This piece closes the boltwork and electronics of a wall safe's door towards the contents, and comes off for service; 2,000 a year. From the middle of the door's inner face (x to the opening side, y up, mm) it rests on 12 mm stud shoulders 41 high, with M8 ends, at x −149, 12, 170 and y ±142, within x −181 to 189 and y ±166, and passes 22 mm bolts, 22 above the door, at y 0, ±76 sideways and x −12, 64 up and down, which draw back inside it before it comes off. It carries a spindle bearing of 11.9 at (88,0), a battery well 63 × 39 at (110,−44) with M3 screws 36.2 either side, its lid's 10 mm hook at x 126 (neck at y −67.5 to −69, toe behind the sheet to −71.2), a switch needing 30 × 18 at (−11,41), a sounder at (−58,−21), and M3 standoffs of 4.2 at (−78,41), (−78,−42), (12,−13), (72,31), (142,46), (142,15), (−35,41), (13,41), (94,−14).

With so many holes in one sheet, a turret punch suits it: 1.52 mm DC01, folded into a pan 362 × 314 mm and powder coated. Its face lies 42.5 mm above the door, and the walls stop 1 mm short of it, so the pan rests on the studs alone.

The seven bolt holes are 24 mm, 1 mm clear all round before the coat. Stud holes of 9.5 mm on M8 let the pan shift by 0.75 mm, so that the bearing in its 12 mm hole can find the spindle. Powder of 0.06 to 0.08 mm a face would narrow that hole to 11.84 to 11.88 mm, too tight for the 11.9 mm bearing, and would choke the standoffs' 4.2 mm holes too, so all ten are shut with silicone plugs while the pan is coated, which leaves the bearing its 0.1 mm of room.

Top and bottom walls lap over the ends of the side walls, which closes the corners without welding. The battery window is 63.5 × 39.5 mm, and a notch of 11 × 8 mm takes the lid's hook. The sounder has a 6 × 3 mm slot. The face also has a raised field, 1.2 mm high, and a spare 3 mm hole.

The part in FreeCAD (millimetres):

```python
"""Cover. x and y run from the middle of the door; z = 0 is the inner side of the face, 40.98 mm above the door."""

import FreeCAD as App
import Part
from FreeCAD import Vector

THIN = 1.52
COVER_FROM, COVER_TO, COVER_H, COVER_D, COVER_GAP, CORNER_GAP = -178, 184, 314, 42.5, 1, 0.3
STUDS = [(x, y) for x in (-149, 12, 170) for y in (-142, 142)]
STUD_HOLE = 9.5
BOLT_PITCH = 76
BOLT_Z = 22
BOLT_HOLE = 24
PAIR_X = 26
SPINDLE_X = 88
BOARD_POSTS = [(-78, 41), (-78, -42), (12, -13)]
SHIELD_POSTS = [(72, 31), (142, 46), (142, 15)]
SWITCH_AT = (-11, 41)
SWITCH_PITCH = 48
SWITCH_WINDOW = (30, 18)
SWITCH_POSTS = [(SWITCH_AT[0] + s * SWITCH_PITCH / 2, SWITCH_AT[1]) for s in (-1, 1)]
SOUND_AT, SOUND_SLOT, SPARE_AT, SPARE_D = (-58, -21), (6, 3), (61, 30), 3
EMBOSS_AT, EMBOSS_TOP, EMBOSS_R, EMBOSS_H = (34, 14), (32, 9), 2, 1.2
BOX_AT = (110, -44)
LID = (82, 50)
LID_EAR = (-16, 30)
WINDOW = (63.5, 39.5)
BOX_SCREW_X = 36.2
TOE_X = 16
NOTCH = (11, 8)
NOTCH_AT = (BOX_AT[0] + TOE_X, BOX_AT[1] - LID[1] / 2 - 0.2 + NOTCH[1] / 2)
BOX_SCREWS = [(BOX_AT[0] + s * BOX_SCREW_X, BOX_AT[1]) for s in (-1, 1)]
LID_SCREW = (BOX_AT[0] + LID_EAR[0], BOX_AT[1] + LID_EAR[1])
DECK_POSTS = BOARD_POSTS + SHIELD_POSTS + SWITCH_POSTS
STANDOFF_D = 4.2
STANDOFFS = [*DECK_POSTS, LID_SCREW]
CAP_HOLE = 12  # plugged while the pan is coated, as are the standoffs' holes

length, height, middle = COVER_TO - COVER_FROM - 4 * THIN, COVER_H - 4 * THIN, (COVER_FROM + COVER_TO) / 2
wall, hole_z = COVER_D - COVER_GAP - 2 * THIN, BOLT_Z + THIN - COVER_D
rim = -THIN - wall


def block(size_x, size_y, size_z, x, y, z):
    """Box centred on x and y, standing on z."""
    return Part.makeBox(size_x, size_y, size_z, Vector(x - size_x / 2, y - size_y / 2, z))


def rounded_block(along, across, top, radius):
    """Box from the rim up to top, its two upper edges along x rounded."""
    box = block(along, across, top - rim, 0, 0, rim)
    edges = [e for e in box.Edges if e.CenterOfMass.z > top - 0.1 and abs(e.CenterOfMass.y) > 1]
    return box.makeFillet(radius, edges)


def channel(along, across):
    """Sheet along x with both sides bent down."""
    outside = rounded_block(along, across, THIN, 2 * THIN)
    inside = rounded_block(along, across - 2 * THIN, 0, THIN)
    return outside.cut(inside)


# two crossed channels give the sheet with its four bends
cover = channel(length, COVER_H).translated(Vector(middle, 0, 0))
sides = channel(height, COVER_TO - COVER_FROM).rotated(Vector(0, 0, 0), Vector(0, 0, 1), 90)
cover = cover.fuse(sides.translated(Vector(middle, 0, 0)))

# the top and bottom walls lap over the ends of the side walls
for s in (-1, 1):
    cover = cover.fuse(block(COVER_TO - COVER_FROM, THIN, wall, middle, s * (COVER_H - THIN) / 2, rim))
    cover = cover.fuse(
        block(
            THIN,
            COVER_H - 2 * THIN - 2 * CORNER_GAP,
            wall,
            middle + s * (COVER_TO - COVER_FROM - THIN) / 2,
            0,
            rim,
        )
    )
cover = cover.removeSplitter()

# bolt holes in the top, bottom and right walls
for s in (-1, 1):
    start = Vector(PAIR_X + s * BOLT_PITCH / 2, -COVER_H, hole_z)
    cover = cover.cut(Part.makeCylinder(BOLT_HOLE / 2, 2 * COVER_H, start, Vector(0, 1, 0)))
for s in (-1, 0, 1):
    start = Vector(middle, s * BOLT_PITCH, hole_z)
    cover = cover.cut(Part.makeCylinder(BOLT_HOLE / 2, COVER_TO, start, Vector(1, 0, 0)))

# emboss, raised outside and hollow inside
raised = block(*(size + 2 * EMBOSS_H for size in EMBOSS_TOP), THIN + EMBOSS_H, *EMBOSS_AT, 0)
corners = [e for e in raised.Edges if abs(e.Vertexes[0].Z - e.Vertexes[1].Z) > 0.1]
raised = raised.makeFillet(EMBOSS_R + EMBOSS_H, corners)
top_edges = [e for e in raised.Edges if min(v.Z for v in e.Vertexes) > THIN]
raised = raised.makeChamfer(EMBOSS_H, top_edges)
hollow = raised.translated(Vector(0, 0, -THIN))
cover = cover.fuse(raised).cut(hollow)

# windows and holes in the sheet
for size, at in ((WINDOW, BOX_AT), (NOTCH, NOTCH_AT), (SWITCH_WINDOW, SWITCH_AT)):
    cover = cover.cut(block(*size, THIN, *at, 0))

end, r = SOUND_SLOT[0] / 2, SOUND_SLOT[1] / 2
straight = end - r
slot = Part.Wire(
    [
        Part.LineSegment(Vector(r, -straight, 0), Vector(r, straight, 0)).toShape(),
        Part.Arc(Vector(r, straight, 0), Vector(0, end, 0), Vector(-r, straight, 0)).toShape(),
        Part.LineSegment(Vector(-r, straight, 0), Vector(-r, -straight, 0)).toShape(),
        Part.Arc(Vector(-r, -straight, 0), Vector(0, -end, 0), Vector(r, -straight, 0)).toShape(),
    ]
)
cover = cover.cut(Part.Face(slot).extrude(Vector(0, 0, THIN)).translated(Vector(*SOUND_AT, 0)))

for diameter, points in (
    (STUD_HOLE, STUDS),
    (STANDOFF_D, STANDOFFS),
    (CAP_HOLE, [(SPINDLE_X, 0)]),
    (SPARE_D, [SPARE_AT]),
    (3.4, BOX_SCREWS),
):
    for x, y in points:
        cover = cover.cut(Part.makeCylinder(diameter / 2, THIN, Vector(x, y, 0)))

result = cover.removeSplitter()
Part.show(result)
```
